- Lower half of a wheel knuckle; it also turns the wheel.
- Datum: kingpin axis, x toward the machine's middle, y outboard.
- Kingpin: 35 mm, in a pressed flanged bush 41 mm outside and 25 mm long.
- Motor plate: upright, 200 mm wide, inner face at y = 100. It carries the wheel.
- Wheel motor: 160 mm diameter, its axis 83 mm above this part's top face.
- Steering cylinder: 20 mm pin at (160, -38). Tie rod: 20 mm pin at (250, -60). Both lie on the top face.
- Loads: 21.6 kN from the cylinder, along y; up to 13.6 kN from the tie rod. The wheel carries 13 kN on average, and a rear one up to 34 kN when the machine's centre of mass is at its limit, 300 mm inside rock pin and rear tyres. This acts 190 mm outboard of the kingpin, and so the kingpin presses this part's bush inboard with about the same force. Two of a machine's four have no cylinder.
- Steers 30° each way where a cylinder turns it; where only the tie rod does, 36° with the arm swinging inboard and 26° outboard. It works in grit and water.
- Annual need: 240.

A knuckle plate with a separate arm would put a weld where the steering force bends it. I cut both as one flat piece from 25 mm S355 plate, so the thickness also gives the bush its full length. The bush hole and both 20 mm pin holes are reamed after laser cutting.

The edge at the motor plate is 160 mm wide, for a long weld inside the plate's 200 mm. The wheel motor passes only 3 mm above the top face, so the upper weld leaves out its middle 80 mm, or the motor won't go in; the lower one runs the full 160 mm. The wheel's load pulls on both: with a 5 mm throat the upper one bears 17 kN / (80 mm x 5 mm) = 43 MPa from the wheel, and 21.6 kN x 160 mm / 40,000 mm³ = 86 MPa from the cylinder. That is 129 MPa in all, against about 240 MPa for a fillet weld in S355 under static load. At least 32 mm of steel surrounds the bush. Where the arm leaves the knuckle it is 95 mm deep, and the tie rod pulling alone is the worst case: 13.6 kN x 170 mm / 37,600 mm³ = 61 MPa. At the cylinder's hole the tie rod bends it with 13.6 kN x 90 mm, about 47 MPa. The inner corner beside the motor plate has a 30 mm radius, so that no notch sits in the bent edge.

The model, in CadQuery:

```python
"""Steering arm."""

import cadquery as cq

SHOULDER = 20  # ISO 7379 shoulder screws with an M16 thread: the shoulder passes through eye and plate, and a nut seats on its end
KINGPIN_BUSH = 41
KNUCKLE_T = 25
MOTOR_PLATE_Y = 100
STEER_ARM = (160, -38)
TIE_ARM = (250, -60)


def outline(*corners):
    """Extrudes a closed outline to the knuckle's thickness; a corner (u, v, radius) is rounded."""
    body = (
        cq.Workplane("XY")
        .polyline([corner[:2] for corner in corners])
        .close()
        .extrude(KNUCKLE_T / 2, both=True)
    )
    for u, v, *radius in corners:
        if radius:
            body = body.edges("|Z").edges(cq.selectors.NearestToPointSelector((u, v, 0))).fillet(radius[0])
    return body


x, y = TIE_ARM
result = (
    outline((-80, MOTOR_PLATE_Y), (80, MOTOR_PLATE_Y), (80, 30, 30), (x + 32, y + 20, 20), (x + 22, y - 34, 20), (-35, -48, 25), (-80, 40))
    .faces(">Z")
    .workplane(origin=(0, 0, 0))
    .hole(KINGPIN_BUSH)
    .pushPoints([STEER_ARM, TIE_ARM])
    .hole(SHOULDER)
)
```
